- Joins a camera to the tilt actuator that swings it, on an underwater vehicle.
- Datum: centre of the actuator's output face.
- Output: 64 mm disc with four M6 threads on a 32 mm square. The actuator's body, 80 across, lies behind it. A cable plug, 18 across, stands 24 mm out of the body's side, 70 mm behind the output face and 135° round from the camera's side at mid-swing. Tilt goes 90° either way.
- Camera: held by a clamp whose flat foot stands 70 mm from the tilt axis and faces it. One M8 screw, put in from the actuator's side, enters the foot 64 mm behind the output face. The camera's middle is 72 beyond the foot.
- Camera and clamp weigh about 4 kg. Allow 5 g for handling on deck.
- The actuator gives 30 N m.
- Sea water. Two a year.

Two faces at right angles, two pieces a year: one laser-cut strip with one bend does it. I choose 5052-H32 because it bends without cracking and lives well in the sea once anodised.

The strip is 6 mm thick and 80 wide, with legs of 110 and an inside radius of 9, one and a half thicknesses. At 5 g the camera pulls with about 200 N, 142 mm from the axis and so 126 from the nearer screws: 25 N m on a section of (80 - 13) x 6²/6 = 400 mm³, or 63 MPa. In steady use tilt needs only 4 x 9.81 x 0.142 = 5.6 N m.

The upright leg's inner face stands 64 from the axis. That leaves 24 mm beside the actuator, and the head of the M8 screw takes 8 of it. The cable plug reaches out as far as the leg's inner face, but at the end of the swing the leg's edge is still 12 mm from it. Both legs get the same holes, four of 6.6 and one of 9 in the middle, 70 mm from the corner, so either leg can go to either side.

The model, in build123d:

```python
"""Camera angle.

The origin is the outer corner of the bend, at the middle of its width. The centre of the actuator's output face lies at (70, 0, 6), and z points back along the actuator.
"""

import math
from build123d import *

PAN_HOLES = ((-16, -16), (16, -16), (16, 16), (-16, 16))
ANGLE_LEG = 110
ANGLE_W = 80
ANGLE_T = 6
ANGLE_HOLE = 70
CLEAR = {3: 3.4, 4: 4.5, 5: 5.5, 6: 6.6, 8: 9, 10: 11, 12: 13.5, 16: 17.5}
X, Y, Z = Vector(1, 0, 0), Vector(0, 1, 0), Vector(0, 0, 1)
UP, DOWN = (Align.CENTER, Align.CENTER, Align.MIN), (Align.CENTER, Align.CENTER, Align.MAX)
MIDDLE = ((0, 0),)


def at(origin=(0, 0, 0), z=Z, x=None):
    """A place, given by its origin and the ways its z and x point."""
    z = Vector(z)
    return Plane(origin, x_dir=x if x is not None else Y if abs(z.normalized().X) > 0.9 else X - z * (z.X / z.dot(z)), z_dir=z).location


def drill(face, spots, d, depth, tip=None):
    """Holes that go down from a face; tip is the angle of the drill's point, where that stays in the piece."""
    with Locations(*[face * Pos(u, v) for u, v in spots]):
        Cylinder(d / 2, depth, align=DOWN, mode=Mode.SUBTRACT)
        if tip:
            with Locations(at((0, 0, -depth), -Z)):
                Cone(d / 2, 0, d / 2 / math.tan(math.radians(tip / 2)), align=UP, mode=Mode.SUBTRACT)


def outline(points, plane=Plane.XY):
    """A polygon; a third number rounds that corner."""
    flat = [p[:2] for p in points]
    if sum(a[0] * b[1] - b[0] * a[1] for a, b in zip(flat, flat[1:] + flat[:1])) < 0:
        flat.reverse()
    with BuildSketch(plane) as sketch:
        Polygon(*flat, align=None)
        for u, v, radius in (p for p in points if len(p) > 2):
            fillet(sketch.vertices().sort_by_distance((u, v, 0))[0], radius)
    return sketch.sketch


def bent(length, width, thickness, flanges):
    """Sheet along X from 0, on z = 0, with a flange turned up at the start or at both ends; the inner radius is 1.5 thicknesses."""
    t, r = thickness, 1.5 * thickness
    start = [(t, t, r), (t, flanges[0]), (0, flanges[0]), (0, 0, r + t)]
    end = [(length, 0, r + t), (length, flanges[1]), (length - t, flanges[1]), (length - t, t, r)] if len(flanges) > 1 else [(length, 0), (length, t)]
    extrude(outline(start + end, Plane.XZ), width / 2, both=True)


drop = 0

with BuildPart() as part:
    bent(ANGLE_LEG, ANGLE_W, ANGLE_T, [ANGLE_LEG + drop])
    for face in (at((ANGLE_HOLE, 0, 0), -Z), at((0, 0, ANGLE_HOLE + drop), -X)):
        drill(face, PAN_HOLES, CLEAR[6], ANGLE_T)
        drill(face, MIDDLE, CLEAR[8], ANGLE_T)

result = part.part
```
